Four servos steer an underwater vehicle through gears. This part holds them in a dry tail housing and comes out with them as one unit.

Datum: the point where the four fin axes, 90° apart, cross the hull axis. Forward is negative.

- Housing: 117 mm bore from -23 to its floor at +21 mm, 118 mm bore ahead of that. The floor has a 68 mm opening and M4 threads on a 54 mm radius at 45, 135, 225 and 320° from one fin. Screws go in from the front.
- Fin wheels: 38 mm diameter on the fin axes, 49.5 to 54.5 mm from the hull axis. Their hubs reach in to 35 mm and are 18 mm in diameter there.
- Servo pinions: parallel to the fins, 27 mm ahead, within 0.15 mm. They start 12 mm above the underside of the servo's ears.
- Servo: case 40.4 × 20 mm, reaching 26.7 mm below the ears; 54.5 mm long over the ears; ear holes 4.4 mm, 49.5 × 10 mm apart; output 10.1 mm from the case end where the lead comes out. Stall torque 3.2 N m, pinion radius 9 mm.
- A circuit board mounts in front on four M4 screws, 42 mm radius, between the fins.
- Room ends at -75 mm. 20 a year.

Gear centres matter most. Pilot and feet are therefore turned in one chucking from 6061 bar: a 116.92 mm diameter in the 117 mm bore, standing on the housing floor. At stall each mesh pushes with 3.2 / 0.009 = 356 N, which metal takes without creeping.

The pinion height puts the ears 49.5 - 12 = 37.5 mm from the axis. A channel 56 mm wide is milled there on each side, over the full length. It gives the servos a flat seat, lets the 38 mm wheels pass and leaves four legs at the corners. The servo cases go through 41 × 20.2 mm openings, and their inner corners just clear one another.

Slack in the ear holes lets each servo be set on the bench, to a gauge from the feet, before its M4 screws are tightened.

Long M4 screws run through the 44 mm legs; the odd one at 320° prevents wrong fitting. The front face, at -66 mm, just covers the ears and has the board's four threads.

The model, in build123d:

```python
"""Servo core."""

from build123d import *

SERVO_CL = 40.4  # case length
SERVO_W = 20  # case width
SERVO_HX = 49.5  # pitch of the ear holes along the case
SERVO_HY = 10  # pitch of the ear holes across the case; 0 if one hole an ear
SERVO_AX = 10.1  # output's axis from the nearer end of the case
CROSS = range(0, 360, 90)
DIAGONAL = range(45, 360, 90)
HOUSING_D = 134
HOUSING_BORE = 118
HOUSING_FLOOR = 21
SPACER_R = 42
CORE_FRONT, CORE_BACK, CORE_D, CORE_BORE, CORE_CHANNEL = -66, -8.5, 92, 60, 56
CORE_PILOT_D, CORE_LEG_L, CORE_LEG_BORE = HOUSING_BORE - 1, 44, 94  # the core's four legs fit the housing's bore and stand on its floor
CORE_BOLT_R, CORE_BOLT_ANGLES = 54, (45, 135, 225, 320)  # the odd screw clocks the core
FIN_SHAFT_AT = 35
MODULE = 1
PINION_TEETH = 18
GEAR_TEETH = 36
GEAR_HUB_D = 18
GEAR_CENTRES = MODULE * (PINION_TEETH + GEAR_TEETH) / 2  # within 0.15: on the bench each servo is set to a gauge from the core's feet
SERVO_R = 37.5  # its ears lie here
SERVO_MID = SERVO_AX - SERVO_CL / 2
SERVO_HOLES = [(SERVO_MID + x, y) for x in (-SERVO_HX / 2, SERVO_HX / 2) for y in (-SERVO_HY / 2, SERVO_HY / 2)]
PITCH = {2: 0.4, 3: 0.5, 4: 0.7, 5: 0.8, 6: 1, 8: 1.25}
CLEAR = {2: 2.4, 3: 3.4, 4: 4.5, 5: 5.5, 6: 6.6}


def circle_of(r, z, angles, facing=1):
    """Places on a bolt circle; their z points along the axis, or against it."""
    return [Rot(0, 0, a) * Pos(r, 0, z) * Rot(0 if facing > 0 else 180, 0, 0) for a in angles]


def radial(r, z, angles):
    """Places round the axis; their z points outward and their x along the axis."""
    return [Rot(0, 0, a) * Location(Plane((r, 0, z), x_dir=(0, 0, 1), z_dir=(1, 0, 0))) for a in angles]


def each(frames, places):
    return [f * p for f in frames for p in places]


def turned(outline):
    """Half section of a turned outline."""
    with BuildSketch(Plane.XZ) as half:
        Polygon(*[(d / 2, z) for d, z in outline], align=None)
    return Plane.XZ * half.sketch_local


def drilled(d, depth, core=None, deeper=0):
    """Half section of a blind hole with its drill point; a tapped hole goes on at its core size."""
    core = core or d
    step = [(core, -depth), (core, -depth - deeper)] if deeper else []
    return [(0, 0), (d, 0), (d, -depth), *step, (0, -depth - deeper - 0.3 * core)]


def tapped(m, depth):
    return drilled(m, depth, m - PITCH[m], 2 * PITCH[m])


def through(d, depth):
    return [(0, 2), (d, 2), (d, -depth), (0, -depth)]


def holes(outline, places):
    """Cuts one hole at each place of the piece being built."""
    tool = Solid.revolve(turned(outline).face(), 360, Axis.Z)
    add([p * tool for p in places], mode=Mode.SUBTRACT)


CORE_LEG = HOUSING_FLOOR - CORE_LEG_L
SERVOS = radial(SERVO_R, -GEAR_CENTRES, CROSS)
CORE_OUT = [(CORE_D - 1, CORE_FRONT), (CORE_D, CORE_FRONT + 0.5), (CORE_D, CORE_LEG), (CORE_PILOT_D - 0.08, CORE_LEG), (CORE_PILOT_D - 0.08, HOUSING_FLOOR - 1), (CORE_PILOT_D - 2, HOUSING_FLOOR)]
CORE_IN = [(CORE_BORE + 2, CORE_FRONT), (CORE_BORE, CORE_FRONT + 1), (CORE_BORE, CORE_BACK - 0.5), (CORE_BORE + 1, CORE_BACK), (CORE_LEG_BORE, CORE_BACK), (CORE_LEG_BORE, HOUSING_FLOOR)]
CORE_SCREWS = circle_of(CORE_BOLT_R, CORE_LEG, CORE_BOLT_ANGLES, -1)
CORE_SPACERS, CORE_TAP, CORE_WALL = circle_of(SPACER_R, CORE_FRONT, DIAGONAL, -1), 11, 11
POCKET_L, POCKET_W, POCKET_RELIEF_D = SERVO_CL + 0.6, SERVO_W + 0.2, 5
POCKET_RELIEFS = [Pos(SERVO_MID + x * (POCKET_L / 2 - 1), y * (POCKET_W / 2 - 1)) for x in (-1, 1) for y in (-1, 1)] + [Pos(SERVO_MID + POCKET_L / 2, 0)]  # for the case's corners and its lead
SERVO_TAPS = [Pos(x, y) for x, y in SERVO_HOLES]
HUB_ROOM, HUB_ROOM_D, HUB_ROOM_DEPTH = Pos(GEAR_CENTRES, 0), GEAR_HUB_D + 2, SERVO_R - FIN_SHAFT_AT + 1

with BuildPart() as core:
    revolve(turned(CORE_OUT + CORE_IN[::-1]), Axis.Z)
    with Locations(SERVOS):
        Box(HOUSING_D, CORE_CHANNEL, SERVO_R, align=(Align.CENTER, Align.CENTER, Align.MIN), mode=Mode.SUBTRACT)
    with Locations(each(SERVOS, [Pos(SERVO_MID, 0)])):
        Box(POCKET_L, POCKET_W, 2 * CORE_WALL, mode=Mode.SUBTRACT)
    holes(through(POCKET_RELIEF_D, CORE_WALL), each(SERVOS, POCKET_RELIEFS))
    holes(through(HUB_ROOM_D, HUB_ROOM_DEPTH), each(SERVOS, [HUB_ROOM]))
    holes(through(4, CORE_WALL), each(SERVOS, SERVO_TAPS))
    holes(through(CLEAR[4], CORE_LEG_L), CORE_SCREWS)
    holes(tapped(4, CORE_TAP), CORE_SPACERS)

result = core.part
```
